On each side of a robot's shoulder, one part has to hold the reducer's fixed carrier in the turret's cheek and carry the motor. Zero is the cheek's outer face, counted outward; everything is concentric.

The cheek has a 500 mm face, a bore 420 mm across and 10 deep, and twelve M12 threads on a 460 mm circle. The carrier, 330 mm across, ends at -2 mm and has sixteen M16 threads on a 290 mm circle. Its input gear, 60 mm across, reaches out to 33 mm.

The motor has a flange 174 mm square, a 114.3 mm pilot 8 mm long, a 35 mm shaft, and four 13.5 mm holes on a 200 mm circle. Its pilot must stay clear of the input gear.

Torque peaks at 20,000 N m, either way. Grease fills the space between carrier and motor and has to be changed from outside. Two per robot: 800 a year.

Stepped, round and made 800 times a year, this is a sand casting in ductile iron, with its fits machined.

Three pilots line up the drive: a 420 mm spigot, 8 mm high, in the cheek; a 330 mm seat for the carrier; and a 114.3 mm seat for the motor. The first two are cut in one set-up, so they share an axis.

The motor's face stands at 45 mm. Its pilot then ends at 37, 4 mm from the input gear, which turns in an 80 mm passage.

Friction under the screws carries the torque. At the cheek, 20,000 / 0.23 / 12 is 7.2 kN a screw. An M12 of class 12.9, tightened to about 70 kN, holds some 10 kN at a friction of 0.15.

The outer face steps from 30 mm at the rim to 36 over the carrier screws and 45 under the motor. An O-ring groove of 258 mm lies inside the carrier screws and keeps the grease in. Two M10 ports serve for changing it. Further M8 threads in the rim can carry limit switches, but no stop that has to catch the arm. Three neighbouring M8 screws, tightened to about 30 kN each, hold 3 x 30 x 0.15 = 13.5 kN by friction; at 0.23 m that is some 3,000 N m, against the drive's 20,000.

The model, in CadQuery:

```python
"""Shoulder plate."""

import math
import cadquery as cq

# pitch, core, clear, counterbore
METRIC = {
    8: (1.25, 6.8, 9, 14.5),
    12: (1.75, 10.2, 13.5, 20),
    16: (2, 14, 17.5, 26),
}
WIDE_SLIP = 0.15  # comes off the diameter of large pilots, whose seats are milled
LEAD = 0.8  # lead-in chamfer
CORD_GROOVE = 4
CORD_DEPTH = 2.4

MOTOR_PILOT = 114.3
MOTOR_CIRCLE = 200
PILOT_L = 8

OUTPUT_D, OUTPUT_HIGH = 330, 93
OUTPUT_SCREW_R, OUTPUT_SCREWS = 145, 16

CHEEK_FACE = 295
CHEEK_D = 500
CHEEK_BORE = 420
CHEEK_SCREW_R = 230
HUB_SEAT = 200
PLATE_RIM, PLATE_RING, PLATE_MOTOR, PLATE_SPIGOT, PLATE_ROOM = 30, 36, 45, 8, 6
PLATE_BACK = HUB_SEAT + OUTPUT_HIGH - CHEEK_FACE
SEAL_D = 258


def polar(r, angle):
    return r * math.cos(math.radians(angle)), r * math.sin(math.radians(angle))


def level(z):
    return cq.Workplane("XY", origin=(0, 0, z))


def tapped(m, depth):
    """The cutter of a blind tapped hole, with its mouth at the origin."""
    pitch, core, _, _ = METRIC[m]
    r, deep = core / 2, depth + 3 * pitch
    return (
        cq.Workplane("XZ")
        .polyline([(0, 1), (m / 2, 1), (m / 2, -depth), (r, -depth), (r, -deep), (0, -deep - 0.36 * r)])
        .close()
        .revolve(360, (0, 0, 0), (0, 1, 0))
        .val()
    )


r = CHEEK_D / 2
spigot_r = (CHEEK_BORE - WIDE_SLIP) / 2
carrier_r = OUTPUT_D / 2
pilot_r = MOTOR_PILOT / 2
pilot_floor = PLATE_MOTOR - PILOT_L - 1
groove_in, groove_out = (SEAL_D - CORD_GROOVE) / 2, (SEAL_D + CORD_GROOVE) / 2

# half section (radius, height[, round])
section = [
    # room and carrier seal
    (40, pilot_floor),
    (40, PLATE_ROOM),
    (122, PLATE_ROOM, 4),
    (122, PLATE_BACK),
    (groove_in, PLATE_BACK),
    (groove_in, PLATE_BACK + CORD_DEPTH),
    (groove_out, PLATE_BACK + CORD_DEPTH),
    (groove_out, PLATE_BACK),
    # carrier pilot
    (carrier_r, PLATE_BACK),
    (carrier_r, LEAD - PLATE_SPIGOT),
    (carrier_r + LEAD, -PLATE_SPIGOT),
    # cheek pilot
    (spigot_r - LEAD, -PLATE_SPIGOT),
    (spigot_r, LEAD - PLATE_SPIGOT),
    (spigot_r, 0),
    # outside
    (r, 0),
    (r - 1, PLATE_RIM, 5),
    (208, PLATE_RIM, 4),
    (203, 20, 4),
    (186, 20, 4),
    (182, 29, 3),
    (172, 29, 2),
    (169, PLATE_RING, 3),
    (124, PLATE_RING, 3),
    (121, PLATE_MOTOR),
    # motor pilot
    (pilot_r + LEAD, PLATE_MOTOR),
    (pilot_r, PLATE_MOTOR - LEAD),
    (pilot_r, pilot_floor),
]

profile = cq.Sketch().polygon([p[:2] for p in section + section[:1]])
for x, z, *rounding in section:
    if rounding:
        corner = cq.selectors.NearestToPointSelector((x, z, 0))
        profile = profile.reset().vertices(corner).fillet(rounding[0])
profile = profile.reset()

plate = cq.Workplane("XZ").placeSketch(profile).revolve(360, (0, 0, 0), (0, 1, 0))

# grease inlet and outlet
plate = plate.copyWorkplane(level(PLATE_MOTOR)).pushPoints([(104, 0), (-104, 0)]).hole(10)

# cheek screws
_, _, clear, counterbore = METRIC[12]
plate = (
    plate.copyWorkplane(level(PLATE_RIM))
    .polarArray(CHEEK_SCREW_R, 15, 360, 12)
    .cboreHole(clear, counterbore, 13)
)

# carrier screws
_, _, clear, counterbore = METRIC[16]
plate = (
    plate.copyWorkplane(level(PLATE_RING))
    .polarArray(OUTPUT_SCREW_R, 0, 360, OUTPUT_SCREWS)
    .cboreHole(clear, counterbore, 2)
)

# motor screws
motor_screw = tapped(12, 24)
plate = (
    plate.copyWorkplane(level(PLATE_MOTOR))
    .polarArray(MOTOR_CIRCLE / 2, 45, 360, 4)
    .cutEach(lambda loc: motor_screw.moved(loc), True)
)

# limit stops
stop_screw = tapped(8, 14)
stops = [polar(CHEEK_SCREW_R, a + d) for a in range(0, 360, 60) for d in (-7, 0, 7, 23, 37)]
plate = (
    plate.copyWorkplane(level(PLATE_RIM))
    .pushPoints(stops)
    .cutEach(lambda loc: stop_screw.moved(loc), True)
)

result = plate
```
